A gearmotor drives a robot's wheel axle through a coupling. This part holds the gearmotor in line with the axle, inside a welded bracket. All sizes are from the axle's centre.
- Bracket: the underside of its steel top plate is 145 mm above
- Reducer: 116 mm square flange, four M8 bolts on a 98 mm square, 60 mm h8 spigot 5 mm long. It must line up with two bearing seats bored in the same bracket.
- Inner bearing: its four M10 socket screws, on a 63.6 mm square, are tightened with an 8 mm key through this part before the reducer goes on
- Coupling guards: bear on the front and rear edges, 60 mm out; two M4 screws in each edge, 25 mm above and below
- Peak torque 120 N m; gearmotor 6 kg
- Dirt and water from the road
- Two a robot: 80 yearly

Welding pulls a bracket out of line, so the seat has to be machined afterwards. I laser cut the part from 10 mm S235, weld it to the top plate, then face 1 mm off and bore the 60 mm spigot hole in the same setting as the bearing seats. Facing stops 64 mm above the axle, just past the flange's 58 mm.

The plate is 120 mm wide, to meet both guards, and 205 mm high. Nine millimetres remain at the seat, enough for the M8 threads and for M4 blind holes in the edges with 2.5 mm of metal on each side. Four 12 mm holes let the key through to the bearing's screws.

Above the seat is a 64 × 50 mm window. The two 28 mm legs beside it take the torque as push and pull: 120 N m over 92 mm is 1.3 kN, about 5 MPa. The seat and threads are masked when the bracket is coated.

The model, in build123d:

```python
"""Reducer mount."""

import math
from collections import namedtuple
from build123d import *

Tube = namedtuple("Tube", "w h wall r")
RAIL = Tube(40, 40, 2.5, 4)
RAIL_Z = 325
RAIL_LOW = RAIL_Z - RAIL.h / 2
PAD_T = 10  # plates that take the main bolts
TYRE_D = 300
AXLE_Z = TYRE_D / 2
BEARING_E = 63.6
DRIVE_TOP_Z = RAIL_LOW - PAD_T
MOUNT_W, MOUNT_T, MOUNT_FACING, MOUNT_SEAT = 120, 9, 1, 64  # the reducer's mount is faced from 10, up to 64 above the axle
REDUCER_E = 98
REDUCER_SPIGOT = 60
GUARD_SCREW_Z, GUARD_TAP, GUARD_DRILL = 25, 8, 11
PITCH = {3: 0.5, 4: 0.7, 5: 0.8, 6: 1, 8: 1.25, 10: 1.5}
UP = (Align.CENTER, Align.CENTER, Align.MIN)
CUT = Mode.SUBTRACT
X = Vector(1, 0, 0)
Z = Vector(0, 0, 1)


def tan(degrees):
    return math.tan(math.radians(degrees))


def facing(point, way, across=None):
    """A place whose z axis points along way."""
    return Location(Plane(point, x_dir=across, z_dir=way))


def grid(dx, dy):
    return [(x, y) for x in (-dx / 2, dx / 2) for y in (-dy / 2, dy / 2)]


def block(xs, ys, zs, mode=Mode.ADD):
    with Locations((sum(xs) / 2, sum(ys) / 2, sum(zs) / 2)):
        Box(abs(xs[1] - xs[0]), abs(ys[1] - ys[0]), abs(zs[1] - zs[0]), mode=mode)


def both(size):
    return (-size / 2, size / 2)


def boss(points, way, d, length, mode=Mode.ADD):
    with Locations(*[facing(point, way) for point in points]):
        Cylinder(d / 2, length, align=UP, mode=mode)


def holes(points, way, d, depth):
    boss(points, way, d, depth, CUT)


def blind_holes(points, way, thread, tapped, drilled):
    """A thread, with the tap drill's hole and point below it."""
    core = (thread - PITCH[thread]) / 2
    for point in points:
        turned([(0, 0), (thread / 2, 0), (thread / 2, tapped), (core, tapped), (core, drilled), (0, drilled + core / tan(59))], facing(point, way), CUT)


def turned(profile, place=Location(), mode=Mode.ADD):
    """Revolves a profile of (radius, height) about a place's z axis."""
    with BuildSketch(Plane(place * Plane.XZ.location)) as section:
        Polygon(*profile, align=None)
    revolve(section.sketch, Axis(place), mode=mode)


GUARD_SCREWS = [(x, y, MOUNT_T / 2) for x, y in grid(MOUNT_W, 2 * GUARD_SCREW_Z)]


def reducer_plate(bore):
    """The reducer's seat will be z = 0."""
    top, half, t = DRIVE_TOP_Z - AXLE_Z, MOUNT_W / 2, MOUNT_T + MOUNT_FACING
    with BuildPart() as plate:
        with BuildSketch(Plane.XY.offset(-MOUNT_FACING)) as outline:
            Polygon((-half, -half), (half, -half), (half, top), (-half, top), align=None)
            fillet(outline.vertices().group_by(Axis.Y)[0], 6)
            Circle(bore / 2, mode=CUT)
            with Locations((0, (half + top) / 2)):
                RectangleRounded(64, 50, 12, mode=CUT)
        extrude(amount=t)
        holes([(*at, -MOUNT_FACING) for at in grid(BEARING_E, BEARING_E)], Z, 12, t)  # for the key of the inner bearing's screws
        holes([(*at, -MOUNT_FACING) for at in grid(REDUCER_E, REDUCER_E)], Z, 8, t)
    return plate.part


with BuildPart() as mount:
    add(reducer_plate(REDUCER_SPIGOT))
    block(both(MOUNT_W), (-MOUNT_W / 2, MOUNT_SEAT), (-MOUNT_FACING, 0), CUT)
    for at in GUARD_SCREWS:
        blind_holes([at], X * -at[0], 4, GUARD_TAP, GUARD_DRILL)

result = mount.part
```
